A hoe's tool carrier is steered by two links, one above the other. Each runs from a pin on the fixed frame to a pin on the carrier. Please design the link.

The pins are 171.8 mm apart. Each eye holds a pressed bronze bush, 25 mm outside, with a 1 mm flange under the link. Between the plate and the pin's head there are 9.5 mm for link, flange and play together.

Something is in the way: a round barrel, 88 mm across, stands upright beside the link. At the end of the swing its axis comes to 58 mm from the line through the pins, 63 mm along from the frame's pin. It always stays on the same side.

One link may have to pull 14 kN when the blade meets a stone. Dirt and rain are normal. We need 300 a year.

The barrel's wall comes within 14 mm of the pin line. A straight bar 30 mm wide reaches 15 mm to each side, so it would hit. I bow the link 14 mm away instead of narrowing it, and that leaves about 12 mm of air.

The bow costs bending. At mid-length the 30 x 8 mm section carries 14 kN / 240 mm2 = 58 MPa of pull, and 14 kN x 14 mm on 1,200 mm3 adds 163. The sum of about 220 MPa suits S355, but would leave mild steel almost nothing.

The thickness of 8 mm follows from the 9.5 mm under the pin's head, less the flange and 0.5 mm of play. The eyes are 42 mm across, with 8.5 mm of steel on each side of the bush, and 15 mm radii lead into them.

It is a flat laser-cut piece. Both bush seats are reamed in one jig, which fixes their distance, and have a lead-in on the side where the bushes enter.

The model, in CadQuery:

```python
"""Guide link."""

import math
import cadquery as cq


def polar(length, angle):
    return cq.Vector(length * math.cos(math.radians(angle)), length * math.sin(math.radians(angle)))


def turned(point, angle):
    c, s = math.cos(math.radians(angle)), math.sin(math.radians(angle))
    return cq.Vector(point.x * c - point.y * s, point.x * s + point.y * c)


EDGE = 0.5  # lead-in of the reamed bush seats
A1 = cq.Vector(567, 252)  # the barrel's axis; an arm swings about it and carries the blade's pivot
ARM_L, ARM_HEADING = 280, 80
A2 = A1 + polar(ARM_L, ARM_HEADING)  # the blade's pivot
TOOL_TURN = -20
LINK_ROOT_AT = cq.Vector(79, 34)  # on the frame
LINK_END_AT = cq.Vector(-58, -187)  # on the carrier
LINK_ROOT = A1 + LINK_ROOT_AT
LINK_END = A2 + turned(LINK_END_AT, TOOL_TURN)
LINK_T, LINK_W, LINK_END_D, LINK_BOW = 8, 30, 42, 14
LINK_LINE = LINK_END - LINK_ROOT
LINK_L = LINK_LINE.Length
BUSH_D = 25

ENDS = [(0, 0), (LINK_L, 0)]

outline = (
    cq.Sketch()
    # bowed towards -y, away from the barrel
    .arc((0, -LINK_W / 2), (LINK_L / 2, -LINK_W / 2 - LINK_BOW), (LINK_L, -LINK_W / 2))
    .segment((LINK_L, -LINK_W / 2), (LINK_L, LINK_W / 2))
    .arc((LINK_L, LINK_W / 2), (LINK_L / 2, LINK_W / 2 - LINK_BOW), (0, LINK_W / 2))
    .segment((0, LINK_W / 2), (0, -LINK_W / 2))
    .assemble()
    .push(ENDS)
    .circle(LINK_END_D / 2)
    .reset()
    .clean()
    .vertices()
    .filter(lambda v: abs(v.Center().y) > 1)
    .fillet(LINK_W / 2)
    .reset()
)

link = (
    cq.Workplane("XY")
    .placeSketch(outline)
    .extrude(LINK_T)
    .faces(">Z")
    .workplane(origin=(0, 0, LINK_T))
    .pushPoints(ENDS)
    .hole(BUSH_D)
)

# the lead-in at the mouth of each reamed hole
link = link.faces("<Z").edges(cq.selectors.RadiusNthSelector(0)).chamfer(EDGE)

result = link
```
